A tube down the middle of a hollow robot joint guides the cables and carries the output's angle back to an encoder.
- Output flange: the tube is pressed against a stop, which is the datum, in a hub with a Ø16.97 bore from 0 to 18.
- Ball bearing, bore 17, from 120 to 125: must run without play.
- Encoder ring: bore 17.02, bonded on from 125 to 131.5. A circuit board lies at 134.
- Round the tube, a shaft with a 19 mm bore spins at up to 3,000 rpm between 59.5 and 119.5.
- Inside: two cores of up to 2.2 mm and a 2.4 mm cable, which twist by up to 175° each way. Their plugs need a clear way of 13 mm. A rubber grip, ordered to suit the bore, closes the flange end.
- Torque: bearing friction only.
- 1,800 a year.

The bearing and the spinning shaft settle the outside at Ø17, which leaves a 1 mm gap to the shaft. With a 1 mm wall the bore is 15, so the plugs pass with room to spare. The wall needs no more, since it carries only bearing friction.

One plain diameter from end to end suits hub, bearing and ring, so nothing has to be turned along the length. I saw stainless 304 tube to 131.5 mm and grind it centreless. That gives the straightness and close fit that a play-free bearing needs, and stainless steel won't rust against the cables inside. The hub's bore is 0.03 mm smaller, which gives the press fit. A 0.3 mm chamfer at both ends leads the tube into hub and bearing. It ends flush with the encoder ring, 2.5 mm short of the board. There a sharp edge on the bore could cut the cables as they are pulled through and twist, so it has a 0.3 mm radius. The flange end has the same, so that the tube can go in either way round, and 0.4 mm of the wall stays flat against the stop.

The model, in build123d:

```python
"""Large cable tube. The stop in the flange lies on z = -12, so each height here is 12 less than in the brief."""

from types import SimpleNamespace
from build123d import *

COLLAR, RUNNING_GAP = 1, 1  # rim of the output flange, and the room over it
GAP = COLLAR + RUNNING_GAP
SHROUD_PLAY = 0.5
SEAL_W = 4
LARGE = SimpleNamespace(
    name="Large", body_d=120, shroud_d=118, neck_d=114, branch_z=67, rim_z=100, rim_tilt=27, top_z=143, crown=3, corner=11, band_w=10, cap_r=49, cap_angles=(0, 95, 265),
    wall=4, spigot_d=100, spigot_l=11, spigot_bore=85, seam_m=4, seam_l=12, seam_n=10,  # seam
    size=25, gear_d=110, gear_t=9, gear_pcd=102, gear_n=12, gear_m=4, gear_l=20, gear_z=14, body=90, depth=27.5, gear_grams=(1000, 410, 190),  # reducer
    out_d=76, out_z=-7, out_pcd=57, out_l=12, in_d=42, in_pcd=35.5, in_z=47.5, gear_bore=29, gear_shaft=35,  # its output and input
    casing_d=95, casing_end=86, rib=9, pilot_d=82, hub_d=42, hub_end=89, rotor_l=30,  # motor casing
    stator_d=85, stack=23, stack_z=49, coil=5.5, rim=2.2, gap_d=63, rotor_bore=51, torque=2.4, amps=17, motor_grams=(291, 170, 191),  # motor
    rear="6805", rear_z=79, bore=19, flats=23, ring_bore=24, tube_d=17, tube_hub=25, steady="6803",  # shafts
    spring_w=2.8, spring_t=0.4, spring_free=3.8,  # wave spring behind the rear bearing
    brake_d=80, brake_h=15, brake_pcd=72, brake_nm=2, brake_ohms=390, brake_grams=(300, 35), stack_l=35, post=20,  # brake
    board_d=100, board_flat=38, board_bore=14, board_r=40, board_angles=(60, 135, 225, 300),  # servo board
    wire=2.2, bundle=4.9, drop=48, rise=52,  # cores of 2 mm2, their room in a grip, and where leads pass the board
    rated=140, peak=200)
SMALL = SimpleNamespace(
    name="Small", body_d=92, shroud_d=91.6, neck_d=88, branch_z=52, rim_z=82, rim_tilt=30, top_z=122, crown=2, corner=7, band_w=8, cap_r=35, cap_angles=(60, 180, 300),
    wall=3.5, spigot_d=76, spigot_l=10, spigot_bore=63, seam_m=3, seam_l=10, seam_n=8,  # seam
    size=17, gear_d=80, gear_t=7, gear_pcd=74, gear_n=12, gear_m=3, gear_l=16, gear_z=11, body=64, depth=28.5, gear_grams=(490, 180, 100),  # reducer
    out_d=54, out_z=-7, out_pcd=40, out_l=10, in_d=32, in_pcd=25.5, in_z=46.5, gear_bore=19, gear_shaft=24,  # its output and input
    casing_d=68, casing_end=70.5, rib=8, pilot_d=56, hub_d=30, hub_end=73.5, rotor_l=16,  # motor casing
    stator_d=60, stack=10, stack_z=49.5, coil=4.5, rim=1.8, gap_d=43, rotor_bore=33, torque=0.5, amps=4, motor_grams=(68, 70, 54),  # motor
    rear="6803", rear_z=65.5, bore=13, flats=15, ring_bore=16, tube_d=12, tube_hub=17, steady="6801",  # shafts
    spring_w=2, spring_t=0.3, spring_free=2.5,  # wave spring behind the rear bearing
    brake_d=52, brake_h=12, brake_pcd=44, brake_nm=0.5, brake_ohms=680, brake_grams=(100, 10), stack_l=30, post=8,  # brake
    board_d=78, board_flat=31, board_bore=10, board_r=35, board_angles=(60, 180, 300),  # servo board
    wire=1.5, bundle=4, drop=37, rise=41,  # cores of 0.6 mm2, their room in a grip, and where leads pass the board
    rated=31, peak=54)
CASING_FLANGE, SHAFT_REGISTER = 3, 2.5
CARRIER_FOOT, CARRIER_T, CARRIER_WALL, PILOT_L, STANDOFF = 7, 6, 3, 3, 8
RING_H = 2
RING_HUB = 3
RING_GAP = 0.5
TUBE_LEAD = 0.3
BORE_EDGE = 0.3  # radius that spares the cables; at both ends, so that the tube goes in either way round
BOARD_T = 1.6
LARGE.sockets = {"power tube": ("XT30", -30, 0, 0), "power branch": ("XT30", 28, -11.5, 0), "motor": ("MR30", 27, 12, 0), "wrist": ("Nano-Fit", 21, 0, 180),
                 "bus tube": ("GH", -3, -23, 90), "bus branch": ("GH", 36, -23, 0), "brake": ("GH", -43, 14, 180),
                 "motor encoder": ("GH", 10, -43.5, 270), "output encoder": ("GH", -42, -15, 180)}  # plug, the mouth's x and y, and the way it looks
SMALL.sockets = {"power tube": ("Nano-Fit", -3, -22, 90), "power branch": ("Nano-Fit", 24.5, -3, 0), "motor": ("Nano-Fit", 24.5, 12, 0),
                 "bus tube": ("GH", -22.5, 0, 0), "bus branch": ("GH", 27, -12, 0), "brake": ("GH", -31, 14, 180),
                 "motor encoder": ("GH", 7, -33, 270), "output encoder": ("GH", -30, -14, 180)}
for j in (LARGE, SMALL):
    j.shoulder_z = j.gear_z + CASING_FLANGE
    j.flange_end = -(GAP + j.spigot_l)
    j.shroud_bore = j.neck_d + 2 * SHROUD_PLAY
    j.seal_d = j.shroud_bore - 2 * SEAL_W
    j.shaft_z = j.in_z - SHAFT_REGISTER
    j.coil_end = j.stack_z + j.stack + j.coil
    j.rotor_end = j.in_z + j.rotor_l - 4
    j.brake_end = j.casing_end + j.brake_h
    j.carrier_z = j.brake_end + CARRIER_FOOT
    j.shaft_end = j.carrier_z - RING_GAP
    j.skirt_z, j.carrier_r = j.casing_end - PILOT_L + 0.5, j.pilot_d / 2 + CARRIER_WALL
    j.carrier_end = j.carrier_z + CARRIER_T
    j.board_z = j.carrier_end + STANDOFF
    j.tube_z, j.tube_end = j.flange_end + 1, j.carrier_end + RING_GAP + RING_H + RING_HUB
    j.gear_angles = [360 * (k + 0.5) / j.gear_n for k in range(j.gear_n)]
LARGE.post_z, SMALL.post_z = LARGE.carrier_end, SMALL.board_z + BOARD_T


def turned(*corners):
    """A solid of revolution about z through (diameter, z) corners."""
    with BuildPart() as part:
        with BuildSketch(Plane.XZ):
            with BuildLine():
                Polyline(*[(d / 2, z) for d, z in corners], close=True)
            make_face()
        revolve(axis=Axis.Z)
    return part.part


j = LARGE

d, tip = j.tube_d, j.tube_d - 2 * TUBE_LEAD

tube = turned((d - 2, j.tube_z), (tip, j.tube_z), (d, j.tube_z + TUBE_LEAD), (d, j.tube_end - TUBE_LEAD), (tip, j.tube_end), (d - 2, j.tube_end))

result = fillet(tube.edges().filter_by(GeomType.CIRCLE).group_by(SortBy.RADIUS)[0], BORE_EDGE)
```
